Two upward water jets lift debris through a pool cleaner's throat. Please design them as one insert for the manifold's roof.

Take the throat's axis and the roof's top face as datum. The roof is moulded in ASA, is 2.5 mm thick and has two 6.1 mm holes at radius 25, at 165° and 195°. The throat's wall stands at radius 28.5. A 41 mm circle round the axis has to stay free for acorns and leaves.

Each jet should pass about 7 l/min at 1 bar, straight up. The supply reaches 2.1 bar, which tries to push the insert out of its holes with about 6 N each. It is never removed. The water is chlorinated. We build 60,000 cleaners a year, with one insert in each.

At 1 bar water leaves at 14.1 m/s, so 7 l/min needs 8.2 mm². That sets a bore of 3.2 mm.

Both nozzles stand on one kidney-shaped flange, 1.6 mm thick and 6.8 mm wide, that follows the throat's wall. It spans radius 21.4 to 28.2, which clears the wall by 0.3 mm and stays outside the debris circle. One flange also fixes both jets' spacing and direction.

The insert is moulded in ASA and welded to the roof under the flange. Spigots of 6 mm reach 2 mm into the holes and locate it. A flat underside would give an ultrasonic weld no edge to start from, so three pointed ridges run across it, 0.4 mm high and 0.5 mm wide: one 5 mm long midway between the holes, and one 2.5 mm long on the 1.2 mm land at each end. They melt as the flange sinks onto the roof.

Each nozzle rises 10 mm and tapers outside to 5.2 mm. Inside, the bore narrows smoothly from 4.1 mm to 3.2 and runs parallel for the last 2 mm, to keep the jet together. One tapered core pin makes each bore, and nothing is undercut.

CAD program (FreeCAD, mm):

```python
"""Twin jet."""

import math
import FreeCAD as App
import Part
from FreeCAD import Vector

JET_R = 25
TWIN_TURNS = (165, 195)
JET_D = 3.2
JET_SEAT_D = 6.1


def polar(radius, angle, z=0):
    return Vector(radius * math.cos(math.radians(angle)), radius * math.sin(math.radians(angle)), z)


def slot_arc(radius, start, end, width):
    """A face along an arc about the origin, with round ends."""
    half = width / 2
    middle = (start + end) / 2
    inner, outer = radius - half, radius + half
    return Part.Face(Part.Wire([
        Part.Arc(polar(outer, start), polar(outer, middle), polar(outer, end)).toShape(),
        Part.Arc(polar(outer, end), polar(radius, end) + polar(half, end + 90), polar(inner, end)).toShape(),
        Part.Arc(polar(inner, end), polar(inner, middle), polar(inner, start)).toShape(),
        Part.Arc(polar(inner, start), polar(radius, start) + polar(half, start - 90), polar(outer, start)).toShape(),
    ]))


turns = TWIN_TURNS
lap = 2

r, start, end = JET_SEAT_D / 2 - 0.05, turns[0] - lap, turns[-1] + lap
retainer = slot_arc(JET_R - 0.2, start, end, 2 * r + 0.8).extrude(Vector(0, 0, 1.6))

jets, bores = [], []
for turn in turns:
    jets.append(Part.makeCylinder(r, 3.6, polar(JET_R, turn, -2)))
    jets.append(Part.makeCone(r, JET_D / 2 + 1, 8.4, polar(JET_R, turn, 1.6)))
    bores.append(Part.makeCone(r - 0.95, JET_D / 2, 10, polar(JET_R, turn, -2)))
    bores.append(Part.makeCylinder(JET_D / 2, 2, polar(JET_R, turn, 8)))

# ridges that start the weld: one midway between the holes, and one on the land at each end
ridges = []
for turn, length in ((start - 6, 2.5), ((start + end) / 2, 5), (end + 6, 2.5)):
    x = -length / 2
    profile = Part.makePolygon([Vector(x, -0.25, 0), Vector(x, 0, -0.4), Vector(x, 0.25, 0), Vector(x, -0.25, 0)])
    ridge = Part.Face(profile).extrude(Vector(length, 0, 0))
    ridge.Placement = App.Placement(polar(JET_R - 0.2, turn), App.Rotation(Vector(0, 0, 1), turn))
    ridges.append(ridge)

retainer = retainer.multiFuse(jets + ridges).removeSplitter()
for bore in bores:
    retainer = retainer.cut(bore)

result = retainer.removeSplitter()
Part.show(result)
```
